- The sheet pumps fuel by crankcase pulses, up to 200 a second, and controls flow in and out. Pressure is about 30 kPa.
- It lies on a body's flat top, with a gasket and a cover above. Datum: x from the air bore's centre, y from the engine face. The top spans x -15 to 12.7, y 0 to 32.
- Pump chamber in the body: 10 mm at (4.5, 9.5); pulses act from above.
- Fuel rises from a 1.6 mm port at (-9.5, 8) and goes down a 2.5 mm well at (-5, 9) to the chamber.
- It returns through a 1.6 mm port at (6, 19.5) and goes down a 5 mm screen well at (-8, 16).
- Cover pockets and gasket leave 1.7 mm above both ports.
- Through the sheet: M4 screw at (-1, 17); 2 mm pegs at (-11.5, 29) and (6.5, 29); 1.6 mm pulse riser at (0, 3.3).
- Petrol with ethanol. 200,000 a year.

Both ports open upward into pockets, so a flap lying on each port is a one-way valve. The flaps can be cut from the pumping sheet itself, and the whole pump then has one moving part.

The sheet is polyester film, 0.1 mm thick, punched flat. It is thin enough to follow the pulses, and its own stiffness returns the flaps.

A U-shaped window, 1 mm wide, frees each flap. The flap is 3.4 mm wide and covers its 1.6 mm port by 0.9 mm on each side. It is 5.2 mm long from root to tip, so at 15 degrees the tip rises 1.3 mm, within the 1.7 mm available. The two flaps point opposite ways. The windows have round corners, which resist tearing.

Further openings let fuel down to the inlet well and the screen. The 2.2 mm peg holes locate the sheet; the screw and the pulse riser pass through 4.2 and 2 mm holes. Over the chamber the film is whole.

CAD program (CadQuery, mm):

```python
"""Pump diaphragm. Two flaps, each freed by a U-shaped window."""

import cadquery as cq

DEPTH = 32
MID = DEPTH / 2
LEFT = -15
TOP_RIGHT = 12.7
THROAT_Y = 17
PULSE_Y = 3.3
FILM_T = 0.1
INLET_PORT = (-9.5, 8)
INLET_WELL = (-5, 9)
OUTLET_PORT = (6, 19.5)
WELL_D = 2.5
FLAP_W = 3.4
FLAP_L = 3.5
FLAP_GAP = 1
COVER_SCREW = (-1, THROAT_Y)
PEGS = [(-11.5, 29), (6.5, 29)]
PEG_D = 2
COVER_CORNER = 6.5
NEEDLE_X = -8


def cover_outline(left=LEFT, right=-LEFT, inset=0.3, corner=COVER_CORNER):
    return (
        cq.Workplane("XY", origin=((left + right) / 2, MID, 0))
        .rect(right - left, DEPTH - 2 * inset)
        .extrude(FILM_T)
        .edges("|Z and >X and <Y")
        .fillet(corner)
        .edges("|Z and (<X or >Y)")
        .fillet(1.5)
    )


def pump_sheet():
    """What gasket and diaphragm have in common."""
    sheet = cover_outline().intersect(
        cq.Workplane("XY", origin=(TOP_RIGHT - DEPTH / 2, MID, 0)).rect(DEPTH, DEPTH).extrude(FILM_T)
    )
    for places, d in [([COVER_SCREW], 4.2), (PEGS, PEG_D + 0.2), ([(0, PULSE_Y)], 2)]:
        sheet = sheet.cut(cq.Workplane("XY").pushPoints(places).circle(d / 2).extrude(FILM_T))
    return sheet


r = (FLAP_W + FLAP_GAP) / 2
outer = r + FLAP_GAP / 2
inner = r - FLAP_GAP / 2
bend = 0.5  # where the straight sides meet the rounded corners
foot = FLAP_GAP / 2 - FLAP_L

window = (
    cq.Workplane("XY")
    .moveTo(-outer, foot)
    .lineTo(-outer, bend)
    .tangentArcPoint((-bend, outer), relative=False)
    .lineTo(bend, outer)
    .tangentArcPoint((outer, bend), relative=False)
    .lineTo(outer, foot)
    .tangentArcPoint((inner, foot), relative=False)
    .lineTo(inner, bend)
    .tangentArcPoint((bend, inner), relative=False)
    .lineTo(-bend, inner)
    .tangentArcPoint((-inner, bend), relative=False)
    .lineTo(-inner, foot)
    .tangentArcPoint((-outer, foot), relative=False)
    .close()
    .extrude(FILM_T)
)

well = (
    cq.Workplane("XY", origin=(INLET_WELL[0] - 0.4, INLET_WELL[1] - 0.5, 0))
    .rect(WELL_D + 1.2, WELL_D + 1)
    .extrude(FILM_T)
    .edges("|Z")
    .fillet(0.8)
)

needle = cq.Workplane("XY").center(NEEDLE_X, MID).circle(2).extrude(FILM_T)

result = (
    pump_sheet()
    .cut(window.translate((*INLET_PORT, 0)))
    .cut(window.rotate((0, 0, 0), (0, 0, 1), 180).translate((*OUTLET_PORT, 0)))
    .cut(well)
    .cut(needle)
)
```
